To reach a motor's encoder and plugs, a fitter takes off this lid; in service it keeps dust out of them. It closes an 86 mm bore whose seat is 6.5 mm deep, in a casting whose rear face is an eight-sided outline about 94.6 mm wide, with a 72.6 mm wide flat pad reaching 49.15 mm above the axis. Four M3 button-head screws stand on a 93 mm circle at the diagonals, and encoder wires come almost up to the joint face. Two notches in the casting's rear face, 8 mm wide and 1.5 mm deep, one at each side, let a screwdriver in under the lid's edge. It carries no load beyond handling, sees a warm motor, and may add up to 5 mm to the motor's length before the screw heads. Plan for 6,000 a year.

A lid with an outline to match and a round spigot is a simple die casting in A380, painted outside. The plate is 3 mm thick and follows the neighbour's outline, with bosses round the two lower screws.

Dust is stopped at the spigot, not at the flat face, so the seal does not depend on how evenly four small screws pull. The spigot is turned to 85.96 mm and is 6 mm long, which keeps it 0.5 mm off the bottom of its seat. Its groove is 1.13 mm deep for a 1.5 mm O-ring, which is squeezed by about a quarter. A 0.6 mm lead-in starts it in the bore. The O-ring still grips when the screws are out, and the lid's edge is flush with the casting, so the fitter levers it off at the two notches. They lie outside the bore and let no dust past the seal.

Inside, the plate is hollowed 0.5 mm past the joint face to give the wires a little more room. That leaves 2.5 mm of metal. Only the spigot, the joint face and the four 3.4 mm holes are machined.

The part in build123d (millimetres):

```python
"""Rear cover."""

import math
from functools import cache
from build123d import *

SQUARE = 98.3
HALF = SQUARE / 2
STOCK = 0.5  # machining stock on the die castings
DRAFT = 1.2
SPIGOT_L, SPIGOT_PLAY, LEAD_IN = 7, 0.04, 0.6
GROOVE_W = 2
GROOVE_DEPTH = 1.13
GROOVE_AT = 2
CLEAR = {3: 3.4, 4: 4.5}
FLUTE_FILLET = 2.5
SHIELD_L, PAD_HALF, PAD_R = 32, 37, 1.5
BELL_FLAT, BELL_DIAGONAL, BELL_R = 48, 45.6, 8
WELL_D = 86
COVER_T, COVER_SPIGOT_L, COVER_SCREW_R, COVER_BOSS_R = 3, 6, 46.5, 3.8


def lean(height, degrees=DRAFT):
    return height * math.tan(math.radians(degrees))


def section(points, plane=Plane.XZ):
    """A closed outline, by default (radius, z) for a revolve. A third number rounds that corner."""
    with BuildSketch() as sketch:
        with BuildLine():
            Polyline(*[p[:2] for p in points], close=True)
        make_face()
        for p in (p for p in points if len(p) > 2):
            fillet(sketch.vertices().sort_by_distance((*p[:2], 0))[0], p[2])
    return plane * sketch.sketch


def spigot(seat_d, z, way, length=SPIGOT_L):
    """Outline of a spigot with its O-ring groove and lead-in, from the shoulder at z."""
    r = (seat_d - SPIGOT_PLAY) / 2
    root = r - GROOVE_DEPTH
    points = [(r, 0), (r, GROOVE_AT), (root, GROOVE_AT), (root, GROOVE_AT + GROOVE_W), (r, GROOVE_AT + GROOVE_W), (r, length - LEAD_IN), (r - LEAD_IN, length)]
    return [(radius, z + way * along) for radius, along in points]


def bell_outline(top):
    """Eight sides round the encoder, with the connector pad on top and bosses for the cover screws."""
    reach = BELL_DIAGONAL * math.sqrt(2)
    side, foot, boss = reach - BELL_FLAT, reach - PAD_HALF, COVER_SCREW_R + COVER_BOSS_R
    half = [(side, -BELL_FLAT, BELL_R), (BELL_FLAT, -side, BELL_R), (BELL_FLAT, side, BELL_R), (PAD_HALF, foot, FLUTE_FILLET), (PAD_HALF, top, PAD_R)]
    with BuildSketch() as outline:
        add(section(half + [(-x, y, r) for x, y, r in half[::-1]], Plane.XY))
        with PolarLocations(COVER_SCREW_R, 2, 225, 180):
            Circle(COVER_BOSS_R)
        fillet([v for v in outline.vertices() if v.Y < 0 and abs(abs(v.X) - abs(v.Y)) < boss / 8], 1.5)
    return outline.sketch


@cache
def cover_casting():
    """The rear cover as it leaves the die"""
    r, nose = WELL_D / 2, -COVER_SPIGOT_L - STOCK
    with BuildPart() as casting:
        extrude(offset(bell_outline(HALF + lean(SHIELD_L)), -lean(SHIELD_L)).moved(Pos(0, 0, -STOCK)), amount=COVER_T + STOCK, taper=3)
        revolve(section([(0, nose), (r + 0.3, nose), (r + 0.6, -STOCK), (0, -STOCK)]), Axis.Z)
        revolve(section([(0, nose), (r - 3.2, nose), (r - 3.7, 0.5, 1.5), (0, 0.5)]), Axis.Z, mode=Mode.SUBTRACT)
    return casting.part


with BuildPart() as cover:
    add(cover_casting())
    revolve(section([(SQUARE, 0), *spigot(WELL_D, 0, -1, COVER_SPIGOT_L), (0, -COVER_SPIGOT_L), (0, -10), (SQUARE, -10)]), Axis.Z, mode=Mode.SUBTRACT)
    with PolarLocations(COVER_SCREW_R, 4, 45):
        Hole(CLEAR[3] / 2)

result = cover.part
```
